- Flexible row on the main roller of a robot vacuum: it beats and sweeps dirt off the floor.
- Datum: roller axis and mid-length.
- Core: 24 across. Its groove is 2 wide, 165 long, and goes down to 9.5 from the axis. It forms a V: the middle lies 9 further round than the ends.
- Floor: 20 from the axis, and up to 1.7 nearer when the head sinks.
- Housing: inner radius 21.3.
- Two fixed wires, 1.2 thick, cross under the roller at ±29.5 from the middle. Their nearest surface is 17.1 from the axis.
- About 1,200 rpm, over grit, hair and damp floors.
- Two per robot, 120,000 a year.

The blade must bend at every turn and resist wear, so I mould it in TPU. It follows the V of the groove. A straight strip cut from sheet would do so too, bent by 12° in the middle, but it would lack the taper described below.

The root fills the groove but for 0.06 mm a side, the room for a line of glue. Above the core the blade stands 8 mm free, up to a radius of 20 mm. The edge just meets the floor, and bends when the head sinks. It passes the housing with 1.3 mm to spare.

The free part tapers from 1.9 mm at the core to 1.2 mm at the edge. This makes the edge softest where it meets the floor, and its 2.5° a side lets the blade leave the mould from root to edge.

Two notches, about 3 mm wide and down to a radius of 16.3 mm, let the wires pass with 0.8 mm above them and 0.9 mm beside them.

The part in build123d (millimetres):

```python
"""Roller blade."""

import math
from build123d import *

DRAFT = 0.6
ROLLER_R = 20
ROLLER_L = 166
CORE_D = 24
GROOVE_R = 9.5
VEE = 4.5
WIRE_X = 29.5


def lean(height, draft=DRAFT):
    return abs(height) * math.tan(math.radians(draft))


def outline(corners, inset=0.0, z=0.0):
    """A closed sketch through corners (x, y) or (x, y, radius), moved inward by inset."""
    if sum(a[0] * b[1] - a[1] * b[0] for a, b in zip(corners, [*corners[1:], corners[0]])) < 0:
        corners = corners[::-1]
    points, bends, edges = [Vector(c[0], c[1], z) for c in corners], [], []
    for i, corner in enumerate(corners):
        a, b = (points[i] - points[i - 1]).normalized(), (points[(i + 1) % len(points)] - points[i]).normalized()
        turn = math.atan2(a.cross(b).Z, a.dot(b))
        tip = points[i] + Vector(-a.Y - b.Y, a.X + b.X) * (inset / (1 + a.dot(b)))
        r = max(corner[2] - inset * math.copysign(1, turn), 0.1) if len(corner) > 2 and corner[2] else 0
        run = r * math.tan(abs(turn) / 2)
        bends.append((tip - a * run, tip + (b - a).normalized() * (r / math.cos(turn / 2) - r) if r else None, tip + b * run))
    for (start, mid, end), following in zip(bends, [*bends[1:], bends[0]]):
        if mid is not None:
            edges.append(Edge.make_three_point_arc(start, mid, end))
        if (following[0] - end).length > 1e-5:
            edges.append(Edge.make_line(end, following[0]))
    return Wire(edges)


def prism(corners, z0, z1, inset=0.0, draft=DRAFT):
    """The sketch extruded from z0 to z1; it narrows on the way by the draft."""
    if not draft:
        return Solid.extrude(Face(outline(corners, inset, z0)), (0, 0, z1 - z0))
    return Solid.make_loft([outline(corners, inset, z0), outline(corners, inset + lean(z1 - z0, draft), z1)], ruled=True)


def rect(x0, x1, y0, y1, r=0):
    return [(x0, y0, r), (x1, y0, r), (x1, y1, r), (x0, y1, r)]


def block(x0, x1, y0, y1, z0, z1, r=0, draft=DRAFT):
    return prism(rect(x0, x1, y0, y1, r), z0, z1, 0, draft)


def turned(profile, at=(0, 0), arc=None):
    """The profile of corners (r, z) or (r, z, radius) revolved about z; arc: from and to, in degrees."""
    start, end = arc or (0, 360)
    return Pos(*at) * Rot(0, 0, start) * Solid.revolve(Plane.XZ * Face(outline(profile)), end - start, Axis.Z)


def post(at, d, z0, z1, draft=DRAFT):
    """A round boss or hole, d across at z0, that narrows toward z1."""
    return turned([(0, z0), (d / 2, z0), (d / 2 - math.copysign(lean(z1 - z0, draft), draft), z1), (0, z1)], at)


def rod(at, d, z0, z1):
    return post(at, d, z0, z1, 0)


def along_x(solid):
    """A feature whose sketch is (y, z) and whose height is x."""
    return Plane.YZ * solid


def join(*solids):
    add(list(solids))


def cut(*solids):
    add(list(solids), mode=Mode.SUBTRACT)


def keep(solid):
    add(solid, mode=Mode.INTERSECT)


def chevron(width, half=ROLLER_L / 2 - 0.5):
    """A row of the roller, seen from outside."""
    return [(-half, width / 2 - VEE), (0, VEE + width / 2), (half, width / 2 - VEE), (half, -VEE - width / 2), (0, VEE - width / 2), (-half, -VEE - width / 2)]


notches = []

with BuildPart() as strip:
    join(prism(chevron(2), GROOVE_R, CORE_D / 2, 0.06, 0), prism(chevron(2), CORE_D / 2, ROLLER_R + 1, 0.06, 2.5))  # the root leaves a line for glue in its groove
    keep(along_x(rod((0, 0), 2 * ROLLER_R, -100, 100)))
    cut(*[block(s * WIRE_X - 1.6, s * WIRE_X + 1.6, -10, 10, 25, 16.3) for s in (1, -1)], *notches)

result = strip.part
```
